Each joint of a delta robot has a pin that carries two rod ends, one on each side of a barrel. Eighty pins a year.

From the middle outward, each side has half of a 27 mm barrel with a 5 mm reamed bore, a 7.5 mm bush with a 5.1 mm bore, and a rod end's ball, 8 mm wide with a 5 mm H7 bore. The ball centres are 50 mm apart. The whole stack, 58 mm, must be clamped endwise so that the balls can't turn on the pin or creep along it.

The rod ends tilt 16° sideways, so whatever bears on the outside of a ball must be no more than 7 mm across. A forearm loads its ball with up to 32 N across the pin. Parts must slide on by hand and come off again for service. The joint runs open in a dry room.

Sliding by hand through five parts, without shake, calls for a ground pin: 4.98 mm in 5 mm bores. It is turned from stainless 303 bar, tapped at both ends and ground centreless.

The length is 57.4 mm, 0.6 mm less than the stack. A screw in each end then bears on the ball and not on the pin, and clamps everything between.

Each end has 9 mm of M3 thread in a hole drilled 11 mm deep. A small flanged M3 screw fits within the 7 mm that the tilting rod end allows. The drilling stops 17.7 mm from the middle, outside the barrel's face at 13.5 mm, so the pin is solid where it bends most. There 32 N × 11.5 mm gives 30 MPa.

Both ends have a 0.3 mm lead-in, so the pin enters from either side.

CAD program (build123d, mm):

```python
"""Cross pin. Slides through barrel, spacers and balls; tapped for an end screw on each side."""

from build123d import *

PAIR = 50
M3 = 3
CORE_M3 = 2.5
LEAD_IN = 0.3
BALL_W = 8
BALL_BORE = 5
SLIP_FIT = 0.02
PIN_L = PAIR + BALL_W - 0.6  # short of the stack, so that the end screws clamp the balls
PIN_TAP, PIN_DRILL = 9, 11

with BuildPart() as pin:
    Cylinder((BALL_BORE - SLIP_FIT) / 2, PIN_L)
    chamfer(pin.edges().filter_by(GeomType.CIRCLE), LEAD_IN)
    with Locations(Pos(0, 0, PIN_L / 2), Pos(0, 0, -PIN_L / 2) * Rot(180, 0, 0)):
        Hole(M3 / 2, PIN_TAP)
        Hole(CORE_M3 / 2, PIN_DRILL)

result = pin.part
```
